Needed: the piece that holds the rear end of a carrying strap on a window cleaning robot. Heights are from the robot's top face, y from its centre.
- The strap is 36 mm wide and ends at y = 54, its top 6 mm up.
- Its tongue goes on under the foot: 31.4 mm wide, from 0.7 to 3.7 mm up, to y = 70.5. It slides 6 mm toward the front when lifted.
- The tongue has two lengthwise slots 6.4 mm wide at x = ±8, from y = 55.3 to 67.7 at rest.
- Below, a 2 mm panel has 6.4 mm holes at (±8, 58.5). The shell's 2 mm floor has its upper side at −7 and takes 2.9 × 9.5 screws from inside.
- A snatch on the strap pulls 80 N forwards and 25 N up.
- Hands, water, cleaner; 60,000 a year.

The foot has to trap a sliding tongue and pass its pull to the shell. I mould it in ABS as a hollow cap, 36 mm wide like the strap, from y = 54 to 73, and 6 mm high so that the tops line up. Its walls are 2 mm. That leaves 0.3 mm above the tongue and 0.5 mm behind it.

Two 6.1 mm bosses hang from the roof through the tongue's slots and the panel, and stand on the shell's floor at −7 mm. They are both the stops for the strap and the screw posts. Each takes 40 N about 9 mm above the floor it is screwed to, as the panel's hole leaves 0.2 mm round it and it bends less than that. This makes 360 N mm and at most roughly 19 MPa at its foot, where ABS yields near 40. The screws enter from inside, 7.5 mm deep, so none shows.

The front is open for the tongue. The rear corners have a 7.5 mm radius and the top edge 1 mm, for the hand.

The part in CadQuery (millimetres):

```python
"""Rear foot, in its place on the robot: z = 0 is the glass, and the robot's top face is at z = 68."""

import math
import cadquery as cq

WALL = 2
DRAFT = 1
RIB_DRAFT = 0.6
BIG_PILOT = 2.3
BIG_BOSS = 6.4
TOP_Z = 68
HANDLE_W = 36
FOOT_TOP = 74
STRAP_REAR = 54
FOOT_END = 73
POCKET_Z = 61
REAR_PINS = [(x, 58.5) for x in (-8, 8)]


def plan(inset, top):
    """The foot's rounded plan, inset and raised from TOP_Z to top, its walls leaning in by the draft."""
    y0, y1 = STRAP_REAR - 20, FOOT_END - inset
    outline = cq.Sketch().rect(HANDLE_W - 2 * inset, y1 - y0).vertices().fillet(7.5 - inset)
    return (
        cq.Workplane("XY", origin=(0, (y0 + y1) / 2, TOP_Z))
        .placeSketch(outline)
        .extrude(top - TOP_Z, taper=DRAFT)
    )


def turned(*profile, at):
    """A profile of (radius, z) revolved about z, at each spot."""
    solid = cq.Workplane("XZ").polyline(profile).close().revolve(360, (0, 0), (0, 1)).val()
    return cq.Workplane("XY").pushPoints(at).eachpoint(lambda loc: solid.moved(loc))


def pilots(d, z0, z1, spots):
    """Cored screw holes from z0 to z1, with a lead-in."""
    way = math.copysign(1, z1 - z0)
    end = d / 2 - max(abs(z1 - z0) - 8, 0) * 0.02
    return turned((0, z0), (d / 2 + 0.3, z0), (d / 2 + 0.04, z0 + 0.5 * way), (end - 0.04, z1), (0, z1), at=spots)


def foot_pins(spots):
    z0 = FOOT_TOP - WALL
    r = (BIG_BOSS - 0.3) / 2
    tip = r - (z0 - POCKET_Z) * math.tan(math.radians(RIB_DRAFT))
    return turned((0, POCKET_Z), (tip, POCKET_Z), (r, z0), (0, z0), at=spots)


front = cq.Workplane("XY", origin=(0, 0, TOP_Z)).box(
    2 * HANDLE_W, STRAP_REAR, FOOT_TOP - TOP_Z, centered=(True, False, False)
)

result = (
    plan(0, FOOT_TOP)
    .faces(">Z")
    .edges()
    .fillet(1)
    .cut(plan(WALL, FOOT_TOP - WALL))
    .cut(front)
    .union(foot_pins(REAR_PINS))
    .cut(pilots(BIG_PILOT, POCKET_Z, FOOT_TOP - WALL - 0.5, REAR_PINS))
)
```
